Four free-running wheels carry the ends of a toy rover, so 400,000 are needed a year. Sizes are in mm from the wheel's middle plane, outward positive.

- Rolling diameter 28.5 and width 12, to match the driven wheels.
- It turns on a fixed split pin, 3.0 across, that enters from outside. The boss round the pin ends at +3.0.
- The pin's oval head, 3.9 x 3.0, catches from -2.55 inward and ends at -4.05. It closes to 3.2 as a child pushes the wheel on, and must open again.
- The leg passes outside at +3.8 up to a radius of 6, and rises to +7.2 at a radius of 9.5. On the inner side 8 is free.
- Load 6 N upward; smooth floors, sun and 60 °C.
- It should look like a metal rover wheel with cleats.

With 400,000 a year, the wheel must leave a plain two-part mould. I use ABS and draft the tread both ways from the middle plane, so the halves part there. Each cleat runs from one edge to just past the middle. The 18 on one side are staggered against the 18 on the other, and no cleat crosses the whole width.

The hub's bore is 3.2 mm, 0.2 over the pin, from +2.8 to a shoulder at -2.4. Behind it a 4.4 mm counterbore gives the pin's head room to open. This leaves 0.2 mm of play at the boss and 0.15 at the head. A small chamfer outside starts the pin.

The rim is 1.2 mm thick on six spokes. They stay flat out to a radius of 8.5 mm, which leaves the leg its room, then widen toward both edges of the rim and support it across most of its width. A solid spoke would be about 5 mm thick where it widens, four times the rim. The ABS would sink there, mark the tread and cool slowly. So each spoke is hollowed from outside, up to the rim, which leaves walls of 1.1 to 1.4 mm round the hollow. The hollow narrows inward as the spoke does, so two mould parts still suffice. The driven wheels have the same spokes, and I ask their designer for the same hollow.

The part in FreeCAD (millimetres):

```python
"""Idler wheel."""

import math
import FreeCAD as App
import Part
from FreeCAD import Vector

DRAFT = 0.7
WHEEL_D, WHEEL_W, TREAD_H, RIM_T = 28.5, 12, 0.6, 1.2
WHEEL_R = WHEEL_D / 2
RIM_R = WHEEL_R - TREAD_H
SPOKES, TREADS, TREAD_D = 6, 18, 1.4
HUB_D = 6.4
HUB_OUT = 2.8
HUB_IN = -3.4
HUB_SHOULDER = -2.4
DISH_R, WEB_OUT, WEB_IN, LIP = 8.5, 2.2, -1.8, 5.6  # the spokes are flat to DISH_R, then rise to both lips
SPOKE_ROWS = [(6.0, 0.9, 3.0, 4.6), (0.5, 0.75, 2.5, 2.4), (-6.0, 0.6, 1.7, 0.45)]  # height; half widths of stem, shoulder and tip
HOLLOW_ROWS = [(6.0, 0.5, 1.8, 3.4), (0.5, 0.25, 1.3, 1.2), (-3.5, 0.1, 0.85, 0.1)]  # the same for the hollow in each spoke, from its inner end
PIN_BORE = 3.2
ORIGIN, X, Z = Vector(0, 0, 0), Vector(1, 0, 0), Vector(0, 0, 1)


def outline(edge, z):
    """The closed wire at height z through the edge's points and their mirror images across the x axis."""
    points = [Vector(u, v, z) for u, v in edge + [(u, -v) for u, v in edge[::-1]]]
    return Part.makePolygon(points + points[:1])


def turned(profile, seam=180):
    """The (radius, height) profile revolved about Z, with its seam at the given angle."""
    points = [Vector(u, 0, v) for u, v in profile]
    face = Part.Face(Part.makePolygon(points + points[:1]))
    return face.rotated(ORIGIN, Z, seam).revolve(ORIGIN, Z, 360)


def polar(shape, count, start=0):
    return [shape.rotated(ORIGIN, Z, start + i * 360 / count) for i in range(count)]


def wheel_blank():
    half, inside, lean = WHEEL_W / 2, RIM_R - RIM_T, WHEEL_W / 2 * math.tan(math.radians(DRAFT))

    # open to the outside; its floor follows the spoke's inner face, and both its ends are drafted
    hollow = Part.makeLoft([outline([(7.5, end), (DISH_R + 0.3, shoulder), (inside + 1, tip)], z)
                            for z, end, shoulder, tip in HOLLOW_ROWS], True, True)
    hollow = hollow.common(turned([(7.7, WEB_IN + RIM_T), (9, WEB_IN + RIM_T), (inside - 0.22, -3.4), (inside - 0.1, LIP), (7.6, LIP)]))

    spoke = Part.makeLoft([outline([(2, stem), (6.2, stem), (DISH_R - 0.1, shoulder), (inside + 1, tip)], z)
                           for z, stem, shoulder, tip in SPOKE_ROWS], True, True)
    spoke = spoke.common(turned([(0, WEB_IN), (DISH_R, WEB_IN), (inside + 0.4, -LIP), (inside + 0.4, LIP), (DISH_R, WEB_OUT), (0, WEB_OUT)]))
    spoke = spoke.cut(hollow)

    # a bar from one edge to just past the middle
    r = WHEEL_R - TREAD_D / 2
    tread = turned([(0, -0.7), (TREAD_D / 2 - 0.2, -0.55), (TREAD_D / 2, 0), (TREAD_D / 2 - lean, half - 0.4), (0, half - 0.4)])
    tread = tread.translated(Vector(r, 0, 0))

    # the rim's seam lies clear of the spokes and treads
    rim = turned([(inside + lean, -half), (RIM_R - lean, -half), (RIM_R, 0), (RIM_R - lean, half), (inside - lean, half)], 25)
    rim = rim.makeFillet(0.3, [e for e in rim.Edges if isinstance(e.Curve, Part.Circle)
                               and abs(e.Curve.Center.z) > 1 and e.Curve.Radius > RIM_R - RIM_T / 2])

    hub_length = WEB_OUT - HUB_IN
    hub = Part.makeCone(HUB_D / 2 - hub_length * math.tan(math.radians(DRAFT)), HUB_D / 2, hub_length, Vector(0, 0, HUB_IN))
    hub = hub.fuse(Part.makeCylinder(HUB_D / 2, HUB_OUT - WEB_OUT, Vector(0, 0, WEB_OUT)))

    wheel = hub.multiFuse(polar(spoke, SPOKES)).fuse(rim).removeSplitter()
    treads = polar(tread, TREADS) + polar(tread.rotated(ORIGIN, X, 180), TREADS, 180 / TREADS)
    return wheel.multiFuse(treads).removeSplitter()


def make_idler_wheel():
    wheel = wheel_blank()
    wheel = wheel.cut(Part.makeCylinder(PIN_BORE / 2, HUB_OUT - HUB_IN, Vector(0, 0, HUB_IN)))
    wheel = wheel.cut(Part.makeCone(PIN_BORE / 2, PIN_BORE / 2 + 0.25, 0.25, Vector(0, 0, HUB_OUT - 0.25)))
    wheel = wheel.cut(Part.makeCylinder((PIN_BORE + 1.2) / 2, HUB_SHOULDER - HUB_IN, Vector(0, 0, HUB_IN)))
    return wheel


result = make_idler_wheel()
Part.show(result)
```
